Our robot's vertical shaft ends in a tool, and this part is the flange between them. Take the shaft's axis as datum.

The shaft is 20 mm across, with an M8 thread up its middle. It comes through an 8 mm thick clamp that lies on top of your part, and stands out 4 mm below it. Underneath hangs a gripper with two M4 threads at x ±15; its screws come down through the clamp and your part. Clamp and gripper each have holes for 3 mm pins at (12, 7) and (−12, −7), 4 mm deep, so that both always go back in the same place. The gripper's top must lie flat against your part. Customers will also want two M5 threads 60 mm apart for tools of their own.

It carries 30 N hanging and up to 5.4 N m of twist. 30 a year.

Shaft and tool must line up, so the shaft's seat and the pin holes are cut in one set-up, in a plate milled from 15 mm 6061 down to 10 mm.

The shaft's end sits in a 20 mm bore, 4 mm deep. An M8 countersunk screw from below pulls the plate hard against the end face, which sets it square. Its head is sunk 0.2 mm so the gripper lies flat. Of the 6 mm under the shaft, the cone takes 4.7 mm.

Two 3 mm pins, 16 mm long, are pressed right through and stand out 3 mm on both sides, so the same pair locates clamp and gripper. They are 27.8 mm apart; the full 5.4 N m would put 194 N on each.

The gripper's M4 screws pass through 4.5 mm holes. The two M5 threads at ±30 mm set the length: 72 × 38 mm, with 12 mm corners.

The model, in FreeCAD:

```python
"""Tool plate."""

import FreeCAD as App
import Part
from FreeCAD import Vector

CLEAR = {3: 3.4, 4: 4.5, 5: 5.5, 6: 6.6, 8: 9}
LEAD_IN = 0.5  # chamfer at the mouth of a seat unless another is given; the shaft's seat and the pin holes here have 0.3
TIGHT = -0.02
QUILL_D = 20
QUILL_SPIGOT = 4
END_SCREW = 8
END_SINK = 0.2
END_HEAD = 17.92
TOOL_DOWELS = [(12, 7), (-12, -7)]
TOOL_DOWEL = 3
TOOL_L, TOOL_W, TOOL_T, TOOL_R = 72, 38, 10, 12
TOOL_SCREWS, TOOL_SPARES = [(-15, 0), (15, 0)], [(-30, 0), (30, 0)]
UP = Vector(0, 0, 1)
DOWN = Vector(0, 0, -1)


def level(points, z):
    return [Vector(x, y, z) for x, y in points]


def plain(body, mouths, face, d, depth):
    """Cuts a round hole at each mouth of a face that looks along `face`."""
    for mouth in mouths:
        body = body.cut(Part.makeCylinder(d / 2, depth, mouth, -face))
    return body


def seat(body, mouths, face, d, depth, lead=LEAD_IN):
    """A bore for a pilot or bearing, with its lead-in."""
    body = plain(body, mouths, face, d, depth)
    for mouth in mouths:
        body = body.cut(Part.makeCone(d / 2 + lead, d / 2, lead, mouth, -face))
    return body


def countersunk(body, mouths, face, m, mouth_d, through):
    body = plain(body, mouths, face, CLEAR[m], through)
    for mouth in mouths:
        body = body.cut(Part.makeCone(mouth_d / 2, CLEAR[m] / 2, (mouth_d - CLEAR[m]) / 2, mouth, -face))
    return body


plate = Part.makeBox(TOOL_L, TOOL_W, TOOL_T, Vector(-TOOL_L / 2, -TOOL_W / 2, -TOOL_T))
corners = [e for e in plate.Edges if e.BoundBox.ZLength > TOOL_T / 2]
plate = plate.makeFillet(TOOL_R, corners)
plate = seat(plate, [Vector(0, 0, 0)], UP, QUILL_D, QUILL_SPIGOT, 0.3)
plate = countersunk(plate, [Vector(0, 0, -TOOL_T)], DOWN, END_SCREW, END_HEAD + 2 * END_SINK, TOOL_T)
plate = seat(plate, level(TOOL_DOWELS, 0), UP, TOOL_DOWEL + TIGHT, TOOL_T, 0.3)
plate = plain(plate, level(TOOL_SCREWS, 0), UP, CLEAR[4], TOOL_T)
plate = plain(plate, level(TOOL_SPARES, 0), UP, 5, TOOL_T)  # M5, for other tools

result = plate
Part.show(result)
```
